To set the zero of a robot's last axis, a gauge cartridge must stand over the rim of the turning tool flange, and this piece carries it from the housing behind. Taking the cartridge's axis and its seating face as datum, the cartridge has an M10 thread 9 mm long, its 4 mm pin finds a notch in the rim 36 mm below the seat, and the housing offers a flat pad 32 mm below the seat with two M6 threads, 88 and 102 mm behind the axis. The flange turns freely under the piece, a dropped tool may knock the cartridge with 200 N, and 100 pieces are needed a year.

Seat and pad differ by 32 mm in height, so the holder is a foot with an arm. The foot is 31 mm long and 32 mm high, with two 6.6 mm screw holes and two 4 mm dowel holes right through it. The arm is 10 mm thick and 24 mm wide. That is just enough for the cartridge's 9 mm thread, and leaves 26 mm between the arm and the flange's rim, where the pin can be seen.

A 200 N knock at the cartridge, 79 mm from the foot, bends the arm with 15,800 N mm. Over 24 × 10² / 6 = 400 mm³ that is 40 MPa, which C45 takes without a lasting set.

The two M6 screws alone don't keep the zero safe. Each has 0.3 mm of play to either side in its 6.6 mm hole, and they stand 14 mm apart, so the cartridge could sit 0.3 + 88 × 0.6 / 14 = 4 mm to one side of its place. A 200 N knock from the side, 95 mm from the middle of the screws, would load the front one with 200 × 95 / 14 + 100 = 1,460 N, about as much as friction holds under an M6 screw. So two 4 mm steel dowels place the foot, midway between the screws and 7 mm to either side of their line. Their holes are reamed on into the housing with the axis at its true zero and the pin in its notch. The dowels are 40 mm long, and reach 8 mm into the housing. The knock from the side puts 200 × 95 / 14 = 1,360 N on each, which is 108 MPa in shear over its 12.6 mm², and steel dowels take that.

I mill it from bright flat bar. The relief beside the foot, the holes and the thread are all cut in one clamping, which keeps the thread square to the seat. It is blackened against rust.

The part in FreeCAD (millimetres):

```python
"""Short gauge holder."""

import FreeCAD as App
import Part
from FreeCAD import Vector

HOLDER_WIDTH, HOLDER_THICK = 24, 10
HOLDER_FOOT = 22
HOLDER_SCREWS = [(-88, 0), (-102, 0)]  # from the cartridge
HOLDER_DOWELS = [(-95, -7), (-95, 7)]  # reamed on into the housing with the axis at its true zero
CLEAR = 6.6  # M6


def holes(size, depth, spots=((0, 0),)):
    """Through holes of this diameter, down from the top face."""
    return [Part.makeCylinder(size / 2, depth, Vector(x, y, -depth)) for x, y in spots]


end = HOLDER_SCREWS[1][0] - 8
height = HOLDER_THICK + HOLDER_FOOT
holder = Part.makeBox(8 - end, HOLDER_WIDTH, height, Vector(end, -HOLDER_WIDTH / 2, -height))

# The short one stands on a foot
relief = Part.makeBox(90, 100, HOLDER_FOOT, Vector(-34 - 90 / 2, -100 / 2, -height))
holder = holder.cut(relief)

screw_holes = holes(CLEAR, height, HOLDER_SCREWS)
tapped_hole = holes(10, HOLDER_THICK)
dowel_holes = holes(4, height, HOLDER_DOWELS)
for hole in screw_holes + tapped_hole + dowel_holes:
    holder = holder.cut(hole)

result = holder
Part.show(result)
```
